When a pool cleaner is lifted out, its debris chamber must drain but keep the dirt. This plate covers one drain opening in the chamber's floor. Datum: the middle of the opening, on its rim.

- Opening: 22 mm (x) by 104 mm (y). Two 2.9 mm screws at y = ±60.
- It carries a strip of woven stainless mesh, 0.2 mm thick, 16.5 x 103 mm, which must not let dirt past its edges.
- Below hangs a silicone flap, 1 mm thick, with five 3 mm holes at x = -7, spaced 22 mm. The flap must stay on the plate during assembly. Afterwards its edge is clamped against a ledge 0.9 mm under the rim, over its whole length.
- The chamber's wall leaves 15 mm on the +x side.
- Chlorinated water. Two per cleaner, 60,000 a year.

Mesh that is clipped in leaves a gap at its edge, so the plate is injection moulded round the mesh, with the strip clamped between the mould's halves. PP suits the chlorinated water.

The plate is 27 x 129 mm and 2.4 mm thick. Four windows of 11.5 x 23 mm leave 2 mm bars between them, which support the mesh. It is embedded 2.5 mm deep round the group of windows.

Three pegs, 3.2 mm across, grip the flap's 3 mm holes at y = 0 and ±44, so plate and flap go in as one. The pegs are 0.9 mm long and end at the ledge, where the 1 mm flap is squeezed by 0.1 mm. The end screws are 120 mm apart, and a thin plate would bow up between them and release the flap. A rib 6 mm high therefore runs along the clamped edge, on the upper side where it doesn't disturb the flap.

The rib alone wouldn't clamp the flap over its whole length. Squeezing an edge 5.7 mm wide by 0.1 mm takes over 100 N (silicone of 2 MPa), while a few newtons lift the middle of the ribbed plate by as much if only its ends are screwed down; there only the pegs would hold the flap. Two more 2.9 mm screws therefore hold the clamped edge down, at x = -8 and y = ±22. That leaves 44 mm at most between screws, where the silicone's push of 1.1 N/mm lifts the ribbed edge (PP of 1300 MPa, 170 mm4) by about 0.05 mm, so about half the squeeze remains. Each of the two passes through a collar on the plate, 5.4 mm across and 0.9 mm long, which stands on the ledge and takes the screw's force; without it the screw would crush the silicone. The rib stands at x = -12 to clear the screws' heads.

Two neighbours must suit these screws. The base's designer is asked for two bosses under the ledge, 6.4 mm across, with 2.35 mm holes 7 mm deep: a screw 9.5 mm long reaches 6.2 mm below the ledge. The flap's designer is asked to turn the two holes at y = ±22 into notches 5.6 mm wide, open to the clamped edge and rounded about the screws.

CAD program (build123d, mm):

```python
"""Drain plate. Moulded round its mesh, which lies in z = 0, 1.2 mm above the opening's rim; the flap's pegs and the collars of two screws are underneath."""

import math
from build123d import *

WALL = 2.5
DRAFT = 1.0
CUT = Mode.SUBTRACT
CLEAR_D = 3.3
PEG_D = 3.2
DRAIN_X = 103.5
DRAIN_HALF = 11
DRAIN_SCREWS, DRAIN_PEGS = [(DRAIN_X, y) for y in (-60, 60)], [(-7, y) for y in (-44, 0, 44)]
EDGE_SCREWS, COLLAR_D = [(-8, y) for y in (-22, 22)], 5.4  # along the clamped edge; their collars stand on the ledge
DRAIN_PLATE_T = 2.4
DRAIN_GRIP = 0.9
DRAIN_WINDOWS, DRAIN_WINDOW = (-37.5, -12.5, 12.5, 37.5), (-3, 8.5, 23)  # y; from x, to x, length
MESH_T = 0.2


def tan(degrees):
    return math.tan(math.radians(degrees))


def spot(u, v, level, axis):
    """A point of a sketch that lies square to the axis: (y, z) for x, (x, z) for y, (x, y) for z."""
    return Vector({"x": (level, u, v), "y": (u, level, v), "z": (u, v, level)}[axis])


def oblong(u0, u1, v0, v1, radius=0):
    return [(u0, v0, radius), (u1, v0, radius), (u1, v1, radius), (u0, v1, radius)]


def contour(corners, level=0, axis="z", grow=0):
    """A closed outline through corners (u, v, radius), moved outward by grow."""
    points = [Vector(c[0], c[1]) for c in corners]
    hand = math.copysign(1, sum(a.cross(b).Z for a, b in zip(points, points[1:] + points[:1])))
    bends = []
    for k, (p, corner) in enumerate(zip(points, corners)):
        come, go = (p - points[k - 1]).normalized(), (points[(k + 1) % len(points)] - p).normalized()
        p = p + Vector(come.Y + go.Y, -come.X - go.X) * (hand * grow / (1 + come.dot(go)))
        if len(corner) > 2 and corner[2]:
            radius = max(corner[2] + grow * math.copysign(1, hand * come.cross(go).Z), 0.2)
            half = math.acos(come.dot(go)) / 2
            leg = radius * math.tan(half)
            bend = [p - come * leg, p + (go - come).normalized() * (radius / math.cos(half) - radius), p + go * leg]
        else:
            bend = [p]
        bends.append([spot(q.X, q.Y, level, axis) for q in bend])
    edges = []
    for bend, following in zip(bends, bends[1:] + bends[:1]):
        edges += [Edge.make_three_point_arc(*bend)] if len(bend) > 1 else []
        edges.append(Edge.make_line(bend[-1], following[0]))
    return Wire(edges)


def prism(corners, start, end, draft=0, axis="z", grow=0):
    """The outline drawn from start to end along the axis; it narrows by the draft on the way."""
    first = contour(corners, start, axis, grow)
    if not draft:
        return Solid.extrude(Face(first), spot(0, 0, end - start, axis))
    last = contour(corners, end, axis, grow - tan(draft) * abs(end - start))
    faces = Solid.make_loft([first, last], ruled=True).faces()
    flats = [Face(Wire.make_polygon([e @ 0 for e in f.outer_wire().order_edges()])) if f.geom_type == GeomType.BSPLINE and all(abs(e.length - (e @ 1 - e @ 0).length) < 1e-6 for e in f.edges()) else f for f in faces]
    return Solid(Shell(flats))


def peg(at, d, start, end, draft=0, axis="z"):
    """A round boss or hole, d across at start."""
    plane = Plane(spot(*at, start, axis), z_dir=spot(0, 0, end - start, axis))
    length = abs(end - start)
    return Solid.make_cone(d / 2, d / 2 - tan(draft) * length, length, plane) if draft else Solid.make_cylinder(d / 2, length, plane)


def make_drain_mesh():
    x0, x1, length = DRAIN_WINDOW
    reach = DRAIN_WINDOWS[-1] + length / 2
    with BuildPart() as mesh:
        add(prism(oblong(x0, x1, -reach, reach, 1), -MESH_T / 2, MESH_T / 2, grow=2.5))
    return mesh.part


(x0, x1, length), end, face, rib = DRAIN_WINDOW, DRAIN_SCREWS[1][1] + 4.5, DRAIN_PLATE_T / 2, EDGE_SCREWS[0][0] - 4  # the rib clears the screws' heads
with BuildPart() as plate:
    add(prism(oblong(-DRAIN_HALF - WALL, DRAIN_HALF + WALL, -end, end, 8), -face, face))
    add(prism(oblong(rib - 0.9, rib + 0.9, 5 - end, end - 5, 0.5), face, face + 6, DRAFT))
    add([peg(p, PEG_D, -face, -face - DRAIN_GRIP) for p in DRAIN_PEGS])
    add([peg(p, COLLAR_D, -face, -face - DRAIN_GRIP) for p in EDGE_SCREWS])
    add([prism(oblong(x0, x1, y - length / 2, y + length / 2, 1), -face, face) for y in DRAIN_WINDOWS], mode=CUT)
    add([peg((0, y), CLEAR_D, -face, face) for _, y in DRAIN_SCREWS], mode=CUT)
    add([peg(p, CLEAR_D, -face - DRAIN_GRIP, face) for p in EDGE_SCREWS], mode=CUT)
    add(make_drain_mesh(), mode=CUT)

result = plate.part
```
